- Supports the free end of a 16 mm ball screw that shifts a load table sideways. The screw's other end is held endwise, so this end must be free to grow.
- Datum: the mounting plate's top and the face toward the nut.
- Screw axis 34 mm above the plate; bearing 6000 (10 x 26 x 8), held on the journal by a circlip. The journal ends 11 behind the face.
- Two M6 screws from below, 24 each side of the axis, and two 5 mm pins, 38 each side, standing 8 out of the plate; all lie 8 behind the face.
- A rubber buffer with an 8 long M6 stud mounts on the face at axis height, 36 from the axis on one pin's side. The drive can press on it with 2 kN.
- Room: 82 high, 190 wide, 17 deep.
- 120 a year, indoors.

The bearing has to slide, so its 26 bore runs straight through with no shoulder. That also makes it one cut from one side. The block is milled from 6061, 96 wide, 62 high and 16 deep, so the journal's end stays inside it.

The buffer sits 36 off the axis, almost in line with one pin, which takes nearly the whole push: 2 kN × 74 / 76 = 1.95 kN. That is a job for pins, not for screw friction.

One pin hole is reamed and locates the block. The other is a slot, 5 x 6.5, along the line between them: it stops rotation but accepts scatter in the pins' distance. The push also tilts the block over its back edge, 8 behind the screws: 2 × 34 / 8 = 8.5 kN, or 4.3 kN for each M6 screw, whose thread is 12 deep. A tapped M6 hole takes the buffer.

CAD program (build123d, mm):

```python
"""Tail block. The screw's axis is z and y points up; the face toward the nut lies on z = 0, the mounting plate's top on y = -34."""

from build123d import *

BEARINGS = {"6002": (15, 32, 9, 20.4), "6000": (10, 26, 8, 15.1), "7001": (12, 28, 8, 17.1)}  # bore, outside, width, inner ring
SCREW_H = 34
TRIM_BLOCK_W = 96
TRIM_BLOCK_TOP = 28
TAIL_T = 16
TRIM_FOOT_Y = 24
TRIM_BUFFER_Y = 36
DOWEL_REAMED = 9
DOWEL_DRILLED = 11.5
DOWEL_SLOT = 6.5
BLOCK_DOWEL_Y = 38
DOWEL_D = 5
PITCH = {3: 0.5, 4: 0.7, 5: 0.8, 6: 1, 8: 1.25, 10: 1.5, 12: 1.75}
LEAD_IN = 0.5
X, Y, Z = Vector(1, 0, 0), Vector(0, 1, 0), Vector(0, 0, 1)
SIDES = (-1, 1)
DOWN = (Align.CENTER, Align.CENTER, Align.MAX)
CUT = Mode.SUBTRACT


def at(point, way=Z, along=None):
    """A place whose z points along way."""
    return Location(Plane(tuple(point), x_dir=along, z_dir=way))


def drill(points, way, d, depth):
    """Holes that enter at the points; way is the direction out of the face."""
    with Locations(*[at(p, way) for p in points]):
        Cylinder(d / 2, depth, align=DOWN, mode=CUT)


def tap(points, way, d, depth):
    """Blind threads, drilled three pitches deeper."""
    drill(points, way, d, depth)
    drill(points, way, d - PITCH[d], depth + 3 * PITCH[d])


def countersink(points, way, d, top):
    """A 90 degree cone from the diameter top at the face down to the hole d."""
    with Locations(*[at(p, way) for p in points]):
        Cone(d / 2, top / 2, (top - d) / 2, align=DOWN, mode=CUT)


def bore(points, way, d, depth):
    """Fitting bores with a lead-in."""
    drill(points, way, d, depth)
    countersink(points, way, d, d + 2 * LEAD_IN)


def dowel_holes(points, way):
    """Blind and reamed, for half a pin's length and some room."""
    bore(points, way, DOWEL_D, DOWEL_REAMED)
    drill(points, way, DOWEL_D - 0.2, DOWEL_DRILLED)


def dowel_seats(point, way):
    """A hole at the point locates the piece. A slot, opposite it across x = 0, keeps it from turning and takes up the scatter of the pins' distance."""
    dowel_holes([point], way)
    face = Plane((-point[0], *point[1:]), x_dir=X, z_dir=way)
    for grow, depth, taper in ((0, DOWEL_REAMED, 0), (2 * LEAD_IN, LEAD_IN, 45)):
        with BuildSketch(face) as slot:
            SlotOverall(DOWEL_SLOT + grow, DOWEL_D + grow)
        extrude(slot.sketch, amount=-depth, taper=taper, mode=CUT)


def rounded(points, radii):
    """An outline with a radius at each corner; 0 leaves it sharp."""
    face = Face(Wire.make_polygon([(*p, 0) for p in points]))
    for point, radius in zip(points, radii):
        if radius:
            face = face.fillet_2d(radius, [face.vertices().sort_by_distance((*point, 0))[0]])
    return face if face.normal_at().Z > 0 else -face


def upright(width, below, above, t):
    """A block that stands on y = -below, with its axis along z."""
    with BuildPart() as body:
        with BuildSketch():
            add(rounded([(-width / 2, -below), (width / 2, -below), (width / 2, above), (-width / 2, above)], [0, 0, 6, 6]))
        extrude(amount=-t)
    return body.part


with BuildPart() as housing:
    add(upright(TRIM_BLOCK_W, SCREW_H, TRIM_BLOCK_TOP, TAIL_T))
    bore([(0, 0, 0)], Z, BEARINGS["6000"][1], TAIL_T)
    drill([(TRIM_BUFFER_Y, 0, 0)], Z, 6, TAIL_T)
    tap([(k * TRIM_FOOT_Y, -SCREW_H, -TAIL_T / 2) for k in SIDES], -Y, 6, 12)
    dowel_seats((BLOCK_DOWEL_Y, -SCREW_H, -TAIL_T / 2), -Y)

result = housing.part
```
